Job: pass the pull of a toothed belt up to a carriage's deck, 70 N at most, in both directions. 150 a year.

Datum: the belt's centre line (y, positive rearwards), the carriage's middle (x), the deck's underside (z).

- The upper run's back lies at z -22.85; the belt is 6 wide.
- A clamp grips the teeth from below. Its seat is at z -21.85, with a channel 6.2 wide over the belt and M3 threads at x ±12.8, y ±5.1.
- The deck has countersunk M3 holes at x ±12.8, y 5.1, and a 3.2 mm hole for a locating pin at x 0, y 3.
- The guide carriage stands at y -8.5 and a fixed strip at y 9.2.

The fitter closes clamp and driver round the belt before the deck is there, and the pair must then hold by itself. The deck follows from above.

Two joints made at different times settle the shape. The block is 32 x 16 x 21.85 mm, milled from 6061-T6, and clears its neighbours by 0.5 mm in front and 1.2 mm behind.

The front 6 mm is cut down to a step 13 mm high. Two M3 screws sit there and hold driver and clamp together round the belt. The other two holes run the full height, for long screws that come down through the deck into the clamp.

Underneath, a tongue 6 wide and 1 deep enters the clamp's channel and lies on the belt's back, so the teeth cannot climb out.

At the deck, the pull should not depend on screw friction. A 3 mm pin sits in a reamed hole 3.2 deep in the top and enters the deck. At 70 N its bearing pressure is 70 / (3 x 3.2) = 7 MPa. The deck's 3.2 mm hole leaves 0.2 mm of play at the pin.

The model, in build123d:

```python
"""Belt driver. Its tongue enters the clamp and lies on the belt's back; two screws in the step hold the three together before the deck goes on. Here z = 0 is the seat on the clamp, 21.85 below the deck's underside."""

import math
from build123d import *

DOWN = (0, 0, -1)
SIDES = (-1, 1)
CLEARANCE = {3: 3.4, 4: 4.5, 5: 5.5}
PIN_TIGHT = 2.98
PIN_DRILL = 2.8
CELL = 20
FOOT_H = 6
PLANK_H = 40
BASE_TOP = FOOT_H + PLANK_H
SUPPORT_TOP = BASE_TOP + CELL
ANGLE_LONG, ANGLE_SHORT, ANGLE_T = ANGLE = (63.5, 31.75, 4)
BEAM_H = 20
BEAM_Z = SUPPORT_TOP + ANGLE_T
RAIL_Z = BEAM_Z + BEAM_H
BLOCK_TOP = 27
BELT_W = 6
BELT_BACK = 0.8
PULLEY_D = 18.7
PULLEY_Z = 84
DECK_Z = RAIL_Z + BLOCK_TOP
DRIVER_L, DRIVER_W, DRIVER_HOLES, DRIVER_TONGUE, DRIVER_STEP, DRIVER_PIN_Y, DRIVER_PIN_DEPTH = 32, 16, (12.8, 5.1), 1, (6, 13), 3, 3.2
DRIVER_H = DECK_Z - PULLEY_Z - PULLEY_D / 2 - BELT_BACK - DRIVER_TONGUE


def block(xs, ys, zs, mode=Mode.ADD):
    with Locations((min(xs), min(ys), min(zs))):
        Box(abs(xs[1] - xs[0]), abs(ys[1] - ys[0]), abs(zs[1] - zs[0]), align=Align.MIN, mode=mode)


def blind_ream(mouth, along, d, depth):
    """A blind hole for a dowel pin, with the pilot drill running on below it."""
    drilled = depth + 0.5
    section = turned([(0, 0), (d / 2, 0), (d / 2, depth), (PIN_DRILL / 2, depth), (PIN_DRILL / 2, drilled), (0, drilled + 0.3 * PIN_DRILL)])
    revolve(Plane(mouth, z_dir=along) * section, Axis(mouth, along), mode=Mode.SUBTRACT)


def outline(corners, holes=()):
    """A face through corners (x, y) or (x, y, radius), less other outlines and circles (x, y, d)."""
    area = sum(a[0] * b[1] - a[1] * b[0] for a, b in zip(corners, corners[1:] + corners[:1]))
    with BuildSketch() as sketch:
        Polygon(*[c[:2] for c in (corners if area > 0 else corners[::-1])], align=None)
        for radius in {c[2] for c in corners if len(c) > 2}:
            fillet([v for v in sketch.vertices() if any(c[2:] == (radius,) and math.dist(c[:2], (v.X, v.Y)) < 1e-6 for c in corners)], radius)
        for hole in holes:
            if isinstance(hole, list):
                add(outline(hole), mode=Mode.SUBTRACT)
            else:
                with Locations(hole[:2]):
                    Circle(hole[2] / 2, mode=Mode.SUBTRACT)
    return sketch.sketch


def turned(corners):
    """Half a section (r, z), ready to revolve about z."""
    return Plane.XZ * outline(corners)


def rectangle(xs, ys, radius=0):
    return [(x, y, radius) if radius else (x, y) for x, y in ((xs[0], ys[0]), (xs[1], ys[0]), (xs[1], ys[1]), (xs[0], ys[1]))]


def span(length, middle=0):
    return middle - length / 2, middle + length / 2


def grid(x, y):
    return [(i * x, j * y) for i in SIDES for j in SIDES]


DRIVER_OUTLINE = rectangle(span(DRIVER_L), span(DRIVER_W), 1)

with BuildPart() as driver:
    extrude(outline(DRIVER_OUTLINE, [(*p, CLEARANCE[3]) for p in grid(*DRIVER_HOLES)]), DRIVER_H)
    block(span(DRIVER_L), span(BELT_W), (-DRIVER_TONGUE, 0))
    block(span(DRIVER_L), (-DRIVER_W / 2, DRIVER_STEP[0] - DRIVER_W / 2), (DRIVER_STEP[1], DRIVER_H), Mode.SUBTRACT)
    blind_ream((0, DRIVER_PIN_Y, DRIVER_H), DOWN, PIN_TIGHT, DRIVER_PIN_DEPTH)

result = driver.part
```
